- Job: closes a clamp's frame behind a busbar. It is pushed in by hand from +Y after the bar has entered.
- Datum: bar centre, on the face of the frame's floor; X along the bar, Z up.
- Floor: two straps, from Y ±6.25 to ±12.5, between plates at X ±12 to ±15. Inner bend radius 2.4. The plates' edges at Y 12.5 are the inward stop.
- Nibs on the plates, staked over the piece once it is in the frame: Y 9.5 to 11.5, tips at X ±11.2, undersides at Z 2.4. They must keep the piece captive when it is drawn clear of the gap between the straps.
- Bar: 12 wide in Y, lying on this piece and pressing with up to 27 kN. It can lift only when the clamp is slack.
- The piece must not work out while the clamp is tight.
- Room: Y ±20 when home.
- Dry indoor air; 30,000 a year.

Bending across the 12.5 mm gap settles the material. The moment is 27,000 x 12.5 / 8 = 42,000 N·mm on about 33 mm³, or 1,300 MPa. That calls for C45 hardened to about 50 HRC, where yield is expected near 1,400 MPa. The margin is small.

The plate is blanked from 3 mm strip, 23.8 mm wide and 35 mm long, with a 30 mm head that stops on the plates' edges. Its lower edges are coined round so that it lies flat on the straps and fills their bends.

Rebates 0.9 mm wide and 0.8 mm deep pass under the nibs. Their ends stop the plate after 24 mm, when its nose is level with the gap's edge.

Two embossed pips, 0.6 mm high, stand near the nose. If the plate creeps outward, they meet the bar after 6 mm, with 5.4 mm of the far strap still covered.

The part in OpenSCAD (millimetres):

```openscad
// Base slide.

$fn = 96;

SHEET = 3;
FRAME_W = 30;
FRAME_D = 25;
GAP = FRAME_W - 2 * SHEET;
BEND_R = 2.4;  // inside the bends from the frame's straps to its plates
BAR_W = 12;
WINDOW_W = BAR_W + 0.5;
STAKE_Y = 9.5;
STAKE_W = 2;
SLIDE_PLAY = 0.2;
BED_PLAY = 0.2;
SLIDE_W = GAP - SLIDE_PLAY;  // it lies flat on the straps, and its coined lower edges fill their bends
SLIDE_L = 35;
HEAD_L = 4.5;
SLIDE_R = 0.5;
HEAD_Y = FRAME_D / 2 + SLIDE_PLAY;
SLIDE_NOSE = HEAD_Y + HEAD_L - SLIDE_L;
REBATE_W = 0.9;  // the nibs run in the rebates, whose ends stop the drawn slide
REBATE_H = 0.8;
PIP_D = 3.2;  // the pips catch on the bar if the slide creeps outward
PIP_H = 0.6;
PIP_PITCH = 14.4;
PIP_Y = -13.7;
SLIDE_OUT = WINDOW_W / 2 - SLIDE_NOSE;

eps = 0.01;

module both_sides() {
    children();
    mirror([1, 0, 0]) children();
}

// the sliver between a square corner at the origin and its fillet
module corner(r) {
    difference() {
        translate([-eps, -eps]) square(r + eps);
        translate([r, r]) circle(r);
    }
}

module tongue() {
    difference() {
        translate([-SLIDE_W / 2, SLIDE_NOSE, 0])
            cube([SLIDE_W, SLIDE_L - HEAD_L / 2, SHEET]);
        both_sides() {
            // nose corners
            translate([-SLIDE_W / 2, SLIDE_NOSE, -eps])
                linear_extrude(SHEET + 2 * eps) corner(SLIDE_R);
            // coined lower edges
            translate([-SLIDE_W / 2, HEAD_Y + HEAD_L / 2 + eps, 0])
                rotate([90, 0, 0])
                    linear_extrude(SLIDE_L) corner(BEND_R - BED_PLAY / 2);
        }
    }
}

module head() {
    translate([0, HEAD_Y + HEAD_L / 2, 0])
        linear_extrude(SHEET)
            offset(r = SLIDE_R)
                square([FRAME_W - 2 * SLIDE_R, HEAD_L - 2 * SLIDE_R], center = true);
    // fillets to the tongue, above the bends of the straps
    both_sides()
        translate([SLIDE_W / 2, HEAD_Y, SHEET])
            rotate([180, 0, 0])
                linear_extrude(SHEET - BEND_R) corner(SLIDE_R);
}

// ball caps that rise PIP_H above z = 0 and reach 1 below it
module pips() {
    ball = (pow(PIP_D, 2) / 4 + pow(PIP_H, 2)) / (2 * PIP_H);
    both_sides()
        translate([PIP_PITCH / 2, PIP_Y, 0])
            rotate_extrude()
                intersection() {
                    translate([0, PIP_H - ball]) circle(ball);
                    translate([0, -1]) square([PIP_D, 2]);
                }
}

difference() {
    union() {
        tongue();
        head();
        translate([0, 0, SHEET]) pips();
    }
    // rebates
    both_sides()
        translate([SLIDE_W / 2 - REBATE_W, STAKE_Y - SLIDE_OUT, SHEET - REBATE_H])
            cube([2 * REBATE_W, SLIDE_OUT + STAKE_W + SLIDE_R, 2 * REBATE_H]);
    // dimples under the pips
    pips();
}
```
